This piece closes the back of a hand pump's ABS barrel, 35 mm outside and 30.4 mm inside. Take the barrel's end as zero. A return spring, 20.4 mm outside and 17.6 mm inside, bears at zero with up to 37 N. The piston's rod, up to 3.3 mm thick and 7.1 mm high where it passes, runs along the axis and rises by up to 1.5 mm as it rocks; it mustn't touch, and air must pass beside it. At rest the lever's flat head, 8.4 mm wide with a 3.3 mm slot in its middle, is held by 16 N against a stop 7 mm behind zero. Below the barrel a grip 12 mm wide ends 2 mm ahead of zero. The pump is never reopened.

The cap needs only to resist the spring, so cement will do. A skirt 4 mm long overlaps the barrel with a 0.1 mm gap; over some 400 mm² of joint, 37 N is under 0.1 MPa. ABS matches the barrel for the cement. A notch in the skirt straddles the grip.

The plate is 2.5 mm thick. A hollow nose, 15.2 mm across, carries the lever's stop out to 7 mm without a thick lump. Through it goes a slot 4.4 × 9.4 mm, set 0.6 mm above centre because the rod only ever rises. Either side of the slot there is still a 2 mm wide face for the lever's head.

Inside, a ring 17.2 mm across and 2 mm high centres the spring. The back also has two ribs and two hollow bosses, and the underside is flat. All of it draws along the axis, with the mould parted at the widest line.

CAD program (FreeCAD, mm):

```python
"""Rear cap. z = 0 lies on the barrel's end."""

import FreeCAD as App
import Part
from FreeCAD import Vector

GLUE, PLAY = 0.1, 0.2  # cement gap a side, and running fit
BARREL_R = 17.5
TAIL_X = 65
BORE_X = 17
GRIP_BACK = 63
GRIP_W = 12
PISTON_X = BORE_X + 0.6  # at rest the lever lies on the cap, and holds the piston just off the wall at the bore's front end
HEAD_T = 2.5
SEAL_T = 1.5
SPREADER_T = 1.5
CAP_R, CAP_T, CAP_FLAT, SKIRT_L, SKIRT_R = 20.5, 2.5, 18.7, 4, 19.3
CAP_RIB_Y, CAP_RIB_L, CAP_BOSS_Y, CAP_BOSS_D, CAP_NOSE, NOSE_R = 11, 32, 14, 7, 7, 7.6
SLOT_W, SLOT_H, SLOT_UP = 4.4, 9.4, 0.6  # room for the rod to rock
SPRING_X = PISTON_X + HEAD_T + SEAL_T + SPREADER_T
RETURN_SPRING = dict(wire=1.4, outer=20.4, active_coils=6, free_length=62, fitted_length=TAIL_X - SPRING_X)
SPIGOT_R = RETURN_SPRING["outer"] / 2 - RETURN_SPRING["wire"] - PLAY


def round_rim(solid, z, radius):
    rim = [e for e in solid.Edges if all(abs(v.Z - z) < 1e-5 for v in e.Vertexes)]
    return solid.makeFillet(radius, rim)


# the profile stands at -y, so that the flat removes the seam
profile = [(0, 0), (BARREL_R + GLUE, 0), (BARREL_R + GLUE + 0.05, -SKIRT_L), (SKIRT_R, -SKIRT_L), (CAP_R, 0), (CAP_R - 0.1, CAP_T), (0, CAP_T), (0, 0)]
cap = Part.Face(Part.makePolygon([Vector(0, -r, z) for r, z in profile]))
cap = cap.revolve(Vector(0, 0, 0), Vector(0, 0, 1), 360)
cap = round_rim(cap, CAP_T, 1.2)

rib_r = 1.8 / 2
rib_y = CAP_RIB_L / 2 - rib_r
rib = Part.Wire([
    Part.LineSegment(Vector(rib_r, -rib_y, 0), Vector(rib_r, rib_y, 0)).toShape(),
    Part.Arc(Vector(rib_r, rib_y, 0), Vector(0, rib_y + rib_r, 0), Vector(-rib_r, rib_y, 0)).toShape(),
    Part.LineSegment(Vector(-rib_r, rib_y, 0), Vector(-rib_r, -rib_y, 0)).toShape(),
    Part.Arc(Vector(-rib_r, -rib_y, 0), Vector(0, -rib_y - rib_r, 0), Vector(rib_r, -rib_y, 0)).toShape(),
])
rib = Part.Face(rib).extrude(Vector(0, 0, 2.5))
for x in (-CAP_RIB_Y, CAP_RIB_Y):
    cap = cap.fuse(rib.translated(Vector(x, 0, CAP_T)))

boss = round_rim(Part.makeCone(CAP_BOSS_D / 2, CAP_BOSS_D / 2 - 0.1, 4.5), 4.5, 1)
boss_hole = Part.makeCone(1.9, 1.7, CAP_T + 2.5)
for x in (CAP_BOSS_Y, -CAP_BOSS_Y):
    cap = cap.fuse(boss.translated(Vector(x, 0, CAP_T))).cut(boss_hole.translated(Vector(x, 0, 0)))

# the hollow nose is the lever's stop
nose = round_rim(Part.makeCone(NOSE_R, NOSE_R - 0.2, CAP_NOSE), CAP_NOSE, 1.8)
cap = cap.fuse(nose).cut(Part.makeCone(NOSE_R - 1.9, NOSE_R - 2.1, CAP_NOSE - CAP_T))

# the spring's spigot
spigot = Part.makeCylinder(SPIGOT_R, 2, Vector(0, 0, -2))
spigot = spigot.cut(Part.makeCylinder(SPIGOT_R - 1.4, 2, Vector(0, 0, -2)))
cap = cap.fuse(spigot)

# the rod passes without touching, and so does the air
slot = Part.makeBox(SLOT_W, SLOT_H, CAP_T, Vector(-SLOT_W / 2, SLOT_UP - SLOT_H / 2, CAP_NOSE - CAP_T))
slot = slot.makeFillet(1.5, [e for e in slot.Edges if e.BoundBox.ZLength > 1])
cap = cap.cut(slot)

# flat underside
underside = [(-CAP_FLAT, 0), (0.1 - CAP_FLAT, -SKIRT_L), (-CAP_R, -SKIRT_L), (-CAP_R, CAP_T), (0.1 - CAP_FLAT, CAP_T), (-CAP_FLAT, 0)]
underside = Part.Face(Part.makePolygon([Vector(-CAP_R, y, z) for y, z in underside]))
cap = cap.cut(underside.extrude(Vector(2 * CAP_R, 0, 0)))

# notch that straddles the grip
notch_w = GRIP_W + 2 * PLAY
notch = Part.makeBox(notch_w, 8, SKIRT_L, Vector(-notch_w / 2, -BARREL_R - 4, GRIP_BACK + PLAY - TAIL_X - SKIRT_L))
cap = cap.cut(notch)

result = cap.removeSplitter()
Part.show(result)
```
